Last compound gear before the output of a steering servo, and the most heavily loaded one that turns on a plain pin. Heights are from the gear below it, on the same pin.

- Pin: 1.48 mm, ground, already standing when this gear is lowered on. There is 6.5 mm up to the upper thrust face; leave 0.3 mm free.
- Input: pinion of ten teeth, module 0.4, 20 degrees, shift +0.4, axis 9 mm away, from 3.4 to 6.2 mm. Reduction 3.5; backlash 0.05 mm, taken here.
- Output: wheel of 40 teeth, module 0.4, shift -0.2, axis 11 mm away on the other side, from -0.55 to 3.45 mm. Above it rises a hub of 6.9 mm.
- 0.32 N m at stall, with shocks from the car's wheels.
- Bores under 3 mm cannot be honed. 30,000 a year.

The distances give 35 teeth for the wheel and 15 for the pinion. At stall the wheel's teeth carry 0.32 / 0.007 = 46 N and the pinion's 0.32 / 0.003 = 107 N, before friction in the mesh. On the shared faces that means roughly 160 and 235 MPa at the roots, so both sets of teeth are case-hardened steel. Those figures are for rounded roots. A mould would copy sharp corners, and shocks would start cracks there, so both sets of teeth have root fillets of 0.1 mm; the mating tips stay 0.1 mm off the root circles, which leaves room for them.

A press joint between the two would be one more thing to slip under shocks. Metal injection moulding makes them in one piece, and 30,000 a year carries the mould. The wheel is 2.2 mm thick at the top, and the pinion runs the full 6.2 mm, which leaves the 0.3 mm of float.

The wheel is 14.48 mm across and passes the output hub by 0.3 mm. Its underside clears the output teeth by 0.6 mm. The shifts, -0.4 and +0.2, balance those of the mating gears.

The bore is drilled to 1.5 mm before hardening. A 0.2 mm countersink at the pinion's end finds the standing pin.

CAD program (build123d, mm):

```python
"""Third gear. Wheel and pinion in one piece of hardened steel, standing on the wheel."""

from math import acos, cos, pi, radians, sin, tan
from build123d import *

PRESSURE_ANGLE = 20
BACKLASH = {0.3: 0.06, 0.4: 0.05}  # by module; with the play on the pins, under 1 degree at the output
WHEEL_3 = (0.4, 35, -0.4)
PINION_3 = (0.4, 15, 0.2)
ROOT_R = 0.1  # fillets against cracks; the mating tips stay this far off the root circles
FACE_3 = 2.2
GEAR_3_L = 6.2
PIN_BORE = 1.5
PIN_LEAD = 0.2


def polar(radius, degrees):
    return radius * cos(radians(degrees)), radius * sin(radians(degrees))


def level(z):
    return Plane.XY.offset(z)


def tip_d(gear):
    module, teeth, shift = gear
    return module * (teeth + 2 + 2 * shift)


def root_d(gear):
    module, teeth, shift = gear
    return module * (teeth - 2.5 + 2 * shift)


def thinning(gear):
    """The backlash comes off the wheel of each pair; pinions keep their full teeth."""
    return BACKLASH[gear[0]] if gear[2] < 0 else 0


def half_tooth(gear, radius, tighter):
    """Half the angle that an involute tooth spans at this radius, in degrees."""
    module, teeth, shift = gear
    angle, pitch_r = radians(PRESSURE_ANGLE), module * teeth / 2
    here = acos(min(1, pitch_r * cos(angle) / radius))
    thickness = module * (pi / 2 + 2 * shift * tan(angle)) - thinning(gear) - tighter
    return (thickness / (2 * pitch_r) + tan(angle) - angle - tan(here) + here) * 180 / pi


def toothed(gear, root, tip, tighter=0):
    """Involute teeth with rounded roots between two diameters, the first on +x."""
    module, teeth, _ = gear
    step = 360 / teeth
    foot = max(root / 2, module * teeth / 2 * cos(radians(PRESSURE_ANGLE)))
    flank = [(r, half_tooth(gear, r, tighter)) for r in (foot, (foot + tip / 2) / 2, tip / 2)]
    at_foot, at_tip = flank[0][1], flank[-1][1]
    with BuildSketch() as outline:
        with BuildLine():
            for middle in (k * step for k in range(teeth)):
                for side in (-1, 1):
                    ThreePointArc(*[polar(r, middle + side * half) for r, half in flank])
                    if foot > root / 2:
                        Line(polar(root / 2, middle + side * at_foot), polar(foot, middle + side * at_foot))
                ThreePointArc(*[polar(tip / 2, middle + a) for a in (-at_tip, 0, at_tip)])
                ThreePointArc(*[polar(root / 2, middle + a) for a in (at_foot, step / 2, step - at_foot)])
        make_face()
        fillet(outline.vertices().filter_by(lambda v: v.X**2 + v.Y**2 < (root / 2 + ROOT_R) ** 2), ROOT_R)
    return outline.sketch


with BuildPart() as gear:
    extrude(toothed(WHEEL_3, root_d(WHEEL_3), tip_d(WHEEL_3)), FACE_3)
    extrude(toothed(PINION_3, root_d(PINION_3), tip_d(PINION_3)), GEAR_3_L)
    with Locations(level(GEAR_3_L)):
        CounterSinkHole(PIN_BORE / 2, PIN_BORE / 2 + PIN_LEAD, GEAR_3_L, 90)

result = gear.part
```
